Dealers will have their name cut right through the front slope of a robot's aluminium cover, in letters up to 10 mm high over a length of 110 mm, and something must close those cuts from behind against drips and dirt. Two M2.5 screw holes, 129 mm apart, lie on the lettering's centre line and either side of its middle, which is the datum; the flat inside face is at least 145 mm wide there, and 100 robots a year need one each.

The letters differ from dealer to dealer, so the piece behind them should not. A plain strip backs any name that fits the space.

It is routed, since a laser would char it, from 2 mm smoked polycarbonate, which lets the name show as dark letters and stands a poke through the cuts. At 139 x 20 mm it laps 10 mm letters by about 5 mm above and below, room for sealing tape. Its ends stop 5 mm beyond the screw holes' centres and stay on the flat of the facet.

Two 2.7 mm holes take M2.5 screws with lock nuts. Two are enough, since the tape holds the strip along its length. The corners are rounded to 2 mm.

CAD program (build123d, mm):

```python
"""Badge pane. x runs down the slope, y across it; the lettering's middle is at x = 46.8, y = 0, and the face at z = 2 lies against the cover."""

from build123d import *

X, Y, Z = Vector(1, 0, 0), Vector(0, 1, 0), Vector(0, 0, 1)
SKIN = 1.5
PANE = 2
CLEAR_M25 = 2.7
HOOD_FRONT = 26.5
EAVE_Z = 180
ROOF_FRONT = -36
ROOF_Z = 202.5
BADGE_SCREW = (8, 64.5)


def at(point, axis=Z, across=None):
    """A place whose z runs along axis."""
    axis = Vector(axis).normalized()
    return Plane(point, across or (Y if abs(axis.X) > 0.99 else X - axis * axis.X), axis).location


def facet(a, b, c):
    """The upward plane through three corners."""
    normal = (Vector(b) - Vector(a)).cross(Vector(c) - Vector(a)).normalized()
    return Plane(a, z_dir=normal if normal.Z > 0 else -normal)


def onto(plane, x, y):
    """The point of a sloping plane over (x, y)."""
    n, o = plane.z_dir, plane.origin
    return Vector(x, y, o.Z - (n.X * (x - o.X) + n.Y * (y - o.Y)) / n.Z)


HOOD_NOSE = facet((ROOF_FRONT, 0, ROOF_Z), (ROOF_FRONT, 1, ROOF_Z), (HOOD_FRONT, 0, EAVE_Z))


def under(plane):
    """The place of a pane that lies against the inside of a facet."""
    return at(plane.origin - plane.z_dir * (SKIN + PANE), plane.z_dir)


def pane(plane, corners, holes):
    """A pane's outline and screw holes, given in plan."""
    laid = lambda spots: [tuple(Plane(under(plane)).to_local_coords(onto(plane, x, y)))[:2] for x, y in spots]
    with BuildSketch() as sketch:
        Polygon(*laid(corners), align=None)
        fillet(sketch.vertices(), 2)
        with Locations(*laid(holes)):
            Circle(CLEAR_M25 / 2, mode=Mode.SUBTRACT)
    return sketch.sketch


x, y = BADGE_SCREW
with BuildPart() as window:
    extrude(pane(HOOD_NOSE, [(x - 10, -y - 5), (x + 9, -y - 5), (x + 9, y + 5), (x - 10, y + 5)], [(x, -y), (x, y)]), PANE, dir=Z)

result = window.part
```
